In a machine that winds transformer coils from foil, leads are welded across the foil on a copper bar. A flat leaf on each side of that bar carries the foil. Both leaves are to be the same piece.

Datums: weld seam, foil's centre line, foil's plane.

- Support: a flat aluminium bed 20 mm below the foil's plane. It reaches 252 mm from the seam on the coil side, 295 mm on the other, and 548 mm each way across.
- Copper bar: its edges lie 75 mm from the seam. It gets hot: keep 5 mm clear.
- Steel shear table on the coil side: begins 255 mm from the seam.
- Foil: two layers of soft copper or aluminium, each to 2 × 1,000 mm, edges within 520 mm of centre, sliding at 0.84 m/s. Nothing may catch or score them.
- Indoors, 10–35 °C.
- 16 pieces a year.

The foil needs a smooth, level surface beside a hot bar, and the bed below takes the weight. Two layers of 2 mm copper put only 0.167 × 1.0 × 0.004 m³ × 8,900 kg/m³ = 5.9 kg on a leaf.

I chose phenolic laminate. Soft foil slides over it without scoring, and it does not melt near the hot bar. A rectangle routed from 20 mm panel, with two edges rounded by a stock cutter, needs no special tooling for 16 pieces a year, and the panel's thickness brings the top level with the foil's plane.

The leaf is 167 mm wide, from 85 to 252 mm from the seam. That leaves 10 mm to the copper and 3 mm to the shear table. Turned half round, the same piece fits the other side.

Its length is 1,120 mm. That leaves 40 mm beyond the foil's furthest edge. The leaf is glued down, so its top has no screw holes to catch a foil end. Square edges still could: with no lead-in, a drooping foil end can butt against them and soft foil can be scored. So both long top edges have a 3 mm round, since turning the piece half round changes which of them meets the foil first.

The part in FreeCAD (millimetres):

```python
"""Table leaf."""

import FreeCAD as App
import Part
from FreeCAD import Vector

TABLE_HALF = 560
TABLE_T = 20
TABLE_LEAF_XS = (85, 252)
EDGE_R = 3  # leads a drooping foil end onto the leaf

result = Part.makeBox(
    TABLE_LEAF_XS[1] - TABLE_LEAF_XS[0],
    2 * TABLE_HALF,
    TABLE_T,
    Vector(TABLE_LEAF_XS[0], -TABLE_HALF, -TABLE_T),
)
# Either long edge may meet the foil first
long_top_edges = [e for e in result.Edges if e.Length > TABLE_HALF and e.CenterOfMass.z > -TABLE_T / 2]
result = result.makeFillet(EDGE_R, long_top_edges)
Part.show(result)
```
